- Lifts and carries the seat of a salon chair, and turns with it.
- Datum: the face on which the ram stands on its guide ring; heights are with the chair lowered.
- Guide ring: 22 mm pocket from 0 to 9.4 mm, held by an M6 × 16 screw from below. Above it a 30 × 22 × 6 cup seal needs 0.6 mm of clearance and a firm back.
- Cylinder bore 30 mm. Head shoulder at 160.5 mm, with a 26.9 mm bore, O-ring and wiper above it. The ram must stop there after 141 mm of rise.
- Seat socket: 26.8 mm at its mouth, 1:13, 23 mm long, ending at 258 mm. M10 bolt from above; 6 mm pin 30 mm below the end.
- Loads: 2,000 N down with 300 N·m of bending, 2,550 N against the stop, a brake pad pressing with 9 kN.
- Hair and water above the wiper. 4,000 a year.

Stop and seal settle the lower end. The 21.95 mm foot is 16 mm long, room for ring, clearance and cup. The collar over it is 3.5 mm thick, so its top is at 19.5 mm and meets the shoulder after 141 mm. At 29.7 mm it backs the cup almost to the bore and still comes out of 30 mm bar. On the shoulder it bears with 2,550 N / 124 mm² = 21 MPa.

The running length is ground to 26.8 mm and hard-chromed, against wear from seals and brake and against water. An undercut at the collar gives the wheel its run-out. A 1.5 mm chamfer at the top leads the ram through the seals.

The weakest place is the 6 mm cross hole: 300 N·m on the remaining 1,170 mm³ makes about 255 MPa. Normalised C45 of this thickness yields at some 305, so it holds, but fatigue there should be tested. The hole's mouths are countersunk for the pin.

CAD program (FreeCAD, mm):

```python
"""Ram."""

import FreeCAD as App
import Part
from FreeCAD import Vector

RUN = 0.05
EDGE = 0.5
UNDERCUT, UNDERCUT_W = 0.4, 1.5  # where a ground diameter meets a shoulder
CHAIR_M = 10
RAM_D, RAM_L, TAPER_L, RAM_TAPER, RAM_EDGE = 26.8, 258, 23, 1 / 13, 1.5  # mates with the 26.8 mm, 1:13 socket of a seat plate
CROSS_D = 6
CROSS_SINK = 7.5
CROSS_DROP = 30
RAM_SINK = 13
SEAT_TAP = 16
FOOT_D = 22
FOOT_L = 16
COLLAR_D, COLLAR_T = 29.7, 3.5  # backs the cup, and is the top stop
FOOT_M = 6
FOOT_TAP = 14
DRILL_POINT = 0.18  # length of a 140 degree point, in diameters


def turned(corners):
    """Solid turned about Z from the (radius, z) corners of a half section."""
    points = [Vector(x, 0, z) for x, z in corners]
    face = Part.Face(Part.makePolygon(points + points[:1]))
    return face.revolve(Vector(0, 0, 0), Vector(0, 0, 1), 360)


def rim(shape, z):
    """Circular edges at height z."""
    return [e for e in shape.Edges
            if isinstance(e.Curve, Part.Circle) and abs(e.CenterOfMass.z - z) < 1e-4]


def tap_drill(m):
    """Diameter and extra depth of the drilling under a coarse thread."""
    return {4: (3.3, 2.5), 5: (4.2, 2.5), 6: (5, 3), 8: (6.8, 4), 10: (8.5, 5)}[m]


def tapped(m, depth):
    """Cutter for a tapped hole down from the origin, with its drill point."""
    d, extra = tap_drill(m)
    bottom = depth + extra
    return turned([(0, 0), (m / 2, 0), (m / 2, -depth), (d / 2, -depth),
                   (d / 2, -bottom), (0, -bottom - DRILL_POINT * d)])


def undercut(r, z):
    """Corners of the undercut over a shoulder in a half section, going up."""
    return (r - UNDERCUT, z), (r - UNDERCUT, z + UNDERCUT_W), (r, z + UNDERCUT_W)


foot, r, collar = (FOOT_D - RUN) / 2, RAM_D / 2, FOOT_L + COLLAR_T

ram = turned([(0, 0), (foot, 0), (foot, FOOT_L), (COLLAR_D / 2, FOOT_L), (COLLAR_D / 2, collar), *undercut(r, collar),
              (r, RAM_L - TAPER_L), (r - TAPER_L * RAM_TAPER / 2, RAM_L), (0, RAM_L)])
ram = ram.makeChamfer(RAM_EDGE, rim(ram, RAM_L))
ram = ram.makeChamfer(EDGE, rim(ram, 0))

sink = Part.makeCone(0, RAM_SINK / 2, RAM_SINK / 2, Vector(0, 0, RAM_L - RAM_SINK / 2))
ram = ram.cut(tapped(CHAIR_M, SEAT_TAP).translated(Vector(0, 0, RAM_L)))
ram = ram.cut(sink)
ram = ram.cut(tapped(FOOT_M, FOOT_TAP).rotated(Vector(0, 0, 0), Vector(1, 0, 0), 180))

# for the seat's guide pin
cross_z = RAM_L - CROSS_DROP
ram = ram.cut(Part.makeCylinder(CROSS_D / 2, COLLAR_D, Vector(-COLLAR_D / 2, 0, cross_z), Vector(1, 0, 0)))
for side in (1, -1):
    # 90 degree countersink, CROSS_SINK wide at x = r and run on past the surface
    tip = Vector(side * (r - CROSS_SINK / 2), 0, cross_z)
    ram = ram.cut(Part.makeCone(0, CROSS_SINK, CROSS_SINK, tip, Vector(side, 0, 0)))

result = ram
Part.show(result)
```
